A capstan's gear lever sits outside the gearcase and its crank inside; a spindle joins them through the cover. With z = 0 on the cover's outer face and outward positive, the spindle turns 60 degrees in a stainless bush with a 10 mm bore from -25.8 to 3. The lever has a 10 mm blind bore from 3.2 to 15 and takes a 3 mm cross pin at 9. The crank, 8 mm thick with a 10 mm bore, lies from -34 to -26 with a 3 mm cross pin at -30. Salt water must stay out and grease in; a 7.5 x 1.5 O-ring is in stock. The hand puts in up to 50 N at 33 mm. We build 2,000 a year.

Stainless turning on stainless tends to gall, so the spindle is phosphor bronze. It is turned from bar to 9.94 mm, an easy running fit in the bush, and is 48 mm long, from the crank's far face to 1 mm below the floor of the lever's bore.

The O-ring sits in a groove centred at z = -4, inside the bush. The groove is 2 mm wide and 7.6 mm across its floor. That leaves about 1.2 mm for the 1.5 mm ring, a squeeze of a fifth.

Two 3 mm cross holes take the pins. Under the hand's 50 N × 33 mm = 1.65 N m, the groove, which is the thinnest round section, twists at about 19 MPa. Both ends have 0.5 mm chamfers to enter lever and crank.

The model, in OpenSCAD:

```openscad
// Spindle.

$fn = 96;

PIN_D = 3;
SPINDLE_D = 10;
SPINDLE_TOP = 14;
LEVER_PIN_Z = 9;
CRANK_T = 8;
CRANK_Z = -34;
RING_Z = -4;

RING_GROOVE = [7.6, 2];  // for an O-ring 7.5 x 1.5
CRANK_PIN_Z = CRANK_Z + CRANK_T / 2;

CHAMFER = 0.5;
eps = 0.01;

low = RING_Z - RING_GROOVE[1] / 2;

module spindle() {
    r = (SPINDLE_D - 0.06) / 2;
    rotate_extrude()
        polygon([
            [0, CRANK_Z],
            [r - CHAMFER, CRANK_Z],
            [r, CRANK_Z + CHAMFER],
            [r, SPINDLE_TOP - CHAMFER],
            [r - CHAMFER, SPINDLE_TOP],
            [0, SPINDLE_TOP]
        ]);
}

module groove() {
    translate([0, 0, low])
        difference() {
            cylinder(d = SPINDLE_D, h = RING_GROOVE[1]);
            translate([0, 0, -eps])
                cylinder(d = RING_GROOVE[0], h = RING_GROOVE[1] + 2 * eps);
        }
}

module cross_holes() {
    for (z = [LEVER_PIN_Z, CRANK_PIN_Z])
        translate([0, 0, z])
            rotate([0, 90, 0])
                cylinder(d = PIN_D, h = 24, center = true);
}

difference() {
    spindle();
    groove();
    cross_holes();
}
```
